A drone's tail plugs into the ends of two booms, and a ring on each boom draws it tight by hand.

- Datum: the mouth of the boom's socket, on the boom's axis.
- Ahead of it: a flange, 42.8 across and 4 thick, then a smooth round of 40, which goes on forward as the boom's tube.
- Behind it: the tail's male thread, M45 × 1.5, 14 long. A fixed ring of 48 starts 16 behind the mouth.
- The ring stays on the boom when the tail is off, and slides forward out of the way.
- Axial pull: 300 N. Motors shake it constantly, and it must not work loose.
- Used daily, with dirty hands, outdoors. 400 a year.

The ring has an inward lip in front and a thread behind. The lip, bored 40.4, slides on the tube but can't pass the 42.8 flange, which makes it captive. That overlap is about 157 mm², so 300 N presses with 2 MPa.

Outside it is 48 mm, flush with the ring behind, and 25 long, ending 1 mm short of it. It is knurled for grip. The M45 thread leaves 1.5 mm of wall. Between lip and thread a 4 mm relief, bored 45.6, houses the flange.

Against shaking loose, a groove in the lip takes a 1.5 mm O-ring. The groove's floor is 42.4 across, so the ring has 1.2 mm of height over the tube and is squeezed by a fifth.

It is turned from 6061-T6 tube, nearly all in one chucking so that bore and thread run true, and clear anodised, as it is used outdoors every day.

CAD program (CadQuery, mm):

```python
"""Coupler collar. Knurled. It is captive on the boom, and slides forward along the boom's tube, clear of the tail's thread.
z runs aft along the boom's axis; the mouth of the boom's socket lies at z = 17."""

import cadquery as cq

TUBE_D = 40
COUPLER_X = 1531
THREAD_D = 45
MOUTH = 17
SOCKET_FLANGE = (42.8, 4)
COLLAR_D = 48
COLLAR_LIP = 6
FERRULE_L = 16
LOCK_RING_X = 1.2
LOCK_RING_GROOVE = (42.4, 2)
TAIL_FOOT_X = 1580
COLLAR_RELIEF = (THREAD_D + 0.6, SOCKET_FLANGE[1])
FERRULE_Z = TAIL_FOOT_X - COUPLER_X - FERRULE_L
COLLAR_FROM, COLLAR_END = MOUTH - SOCKET_FLANGE[1] - COLLAR_LIP, FERRULE_Z - 1


def turned(*profile):
    """A round piece along z from its profile: radius, z."""
    return cq.Workplane("XZ").polyline(profile).close().revolve(360, (0, 0, 0), (0, 1, 0))


r, lip, t, slide = COLLAR_D / 2, COLLAR_FROM + COLLAR_LIP, THREAD_D / 2, TUBE_D / 2 + 0.2
groove, (floor, wide) = COLLAR_FROM + LOCK_RING_X, LOCK_RING_GROOVE

result = turned((slide, COLLAR_FROM), (r - 0.5, COLLAR_FROM), (r, COLLAR_FROM + 0.5), (r, COLLAR_END - 0.3), (r - 0.3, COLLAR_END), (t, COLLAR_END),
                (t, lip + COLLAR_RELIEF[1]), (COLLAR_RELIEF[0] / 2, lip + COLLAR_RELIEF[1]), (COLLAR_RELIEF[0] / 2, lip), (slide, lip),
                (slide, groove + wide), (floor / 2, groove + wide), (floor / 2, groove), (slide, groove))
```
